Two screw jacks and their drive need a cross member to stand on, in a vehicle that lifts racks. There are two members per vehicle, 200 a year.

Datum: the member's centre, on its seat plane.
- Seats: frame pads from x = ±258 outward, 140 long in y, with M8 threads at (±272, ±55). Allow 1.5 mm of welding error.
- Jacks: axes at (±220, 0). A 30 mm tube hangs below each. They go in from above, 22 mm outboard, and slide inward to their couplings. Two M8 bolts each, at (-28, +24) and (+28, -24) from the axis.
- A 20 mm rod moves through at (±220, -56). Its 28 mm collar must stop against the underside.
- Gearbox carrier on top: M5 at x = ±55, y = -5 and 55.
- Switch bracket below: M5 at x = -153, y = -46 and -66.
- Room: x within ±290, y within ±85, 38 below the seat.

Either jack can press down with up to 1.4 kN.

Each jack stands 52 mm inside its mounting screws, so the member carries up to 73 N m between the jacks. A flat 3 mm plate would yield at its narrowest place. I fold S235 sheet, 3.04 mm thick, into a channel open downward, 570 long, 166 wide and 35 high. The flanges pass outside the pads while the web rests on them.

Two windows of 66 x 120 leave 46 mm of web, which is the weakest section. There the stress is about 41 MPa.

All holes are laser-cut in the flat. The jack slots are 30.2 wide and run 22 mm outboard, and their inner ends locate the jacks. The 22 mm rod holes pass the rod but stop the collar. Mounting holes are 11 mm for M8, which absorbs the frame's error. The carrier's holes take pressed-in M5 nuts, so its screws go in from above. The channel is zinc plated.

The model, in CadQuery:

```python
"""Lift beam. A channel, open downward; z = 0 is the underside of its web."""

import cadquery as cq

THICK = 3.04
CLEAR = {3: 3.4, 4: 4.5, 5: 5.5, 6: 6.6, 8: 9}  # clearance holes
CLINCH_HOLE = {4: 5.4, 5: 6.4, 6: 8.7}
WELD_ROOM = 3  # added to the diameter of the mounting holes, for the welded frame's error
PIN_D = 20
JACK_X = 220
ROD_Y = 56
BEAM_L, BEAM_W, BEAM_H, BEAM_SCREW_X, BEAM_SCREW_Y = 570, 166, 35, 272, 55
BEAM_WINDOW, BEAM_WINDOW_X = (66, 120), 105
JACK_TUBE = 30
JACK_BOLTS = (56, 48)
PILOT_PLAY, SLIDE_IN = 0.2, 22  # the jacks slide along a slot into their couplings, and stop at its end
STATION_BOLTS = [(s * JACK_BOLTS[0] / 2, -s * JACK_BOLTS[1] / 2) for s in (-1, 1)]  # bolt the jack to the beam
WORM_Y = 25
SPINE_SCREWS = [(x, WORM_Y + y) for x in (-55, 55) for y in (-30, 30)]  # on each beam
SWITCH_X = 178
SWITCH_SCREWS = [(25 - SWITCH_X, y - ROD_Y) for y in (-10, 10)]
SIDES = (-1, 1)

side, foot = BEAM_W / 2, THICK - BEAM_H
pilot = JACK_TUBE + PILOT_PLAY

# The folded sheet; its bends have an inside radius of THICK
beam = (
    cq.Workplane("YZ")
    .polyline([
        (side, foot), (side, THICK), (-side, THICK), (-side, foot),
        (THICK - side, foot), (THICK - side, 0), (side - THICK, 0), (side - THICK, foot),
    ])
    .close()
    .extrude(BEAM_L / 2, both=True)
    .edges("|X").edges(">>Z[-2]").fillet(THICK)
    .edges("|X").edges(">Z").fillet(2 * THICK)
)

beam = (
    beam.faces(">Z").workplane(origin=(0, 0, THICK))
    .rarray(2 * BEAM_SCREW_X, 2 * BEAM_SCREW_Y, 2, 2).hole(8 + WELD_ROOM)
    .pushPoints([(s * (JACK_X + SLIDE_IN / 2), 0) for s in SIDES])
    .slot2D(SLIDE_IN + pilot, pilot).cutBlind(-THICK)
    .pushPoints([(s * JACK_X + x, y) for s in SIDES for x, y in STATION_BOLTS]).hole(CLEAR[8])
    .pushPoints([(s * JACK_X, -ROD_Y) for s in SIDES]).hole(PIN_D + 2)
    .pushPoints(SPINE_SCREWS).hole(CLINCH_HOLE[5])
    .pushPoints(SWITCH_SCREWS).hole(CLEAR[5])
)

windows = (
    cq.Workplane("XY")
    .pushPoints([(s * BEAM_WINDOW_X, 0) for s in SIDES])
    .rect(*BEAM_WINDOW)
    .extrude(THICK)
    .edges("|Z").fillet(12)
)

result = beam.cut(windows)
```
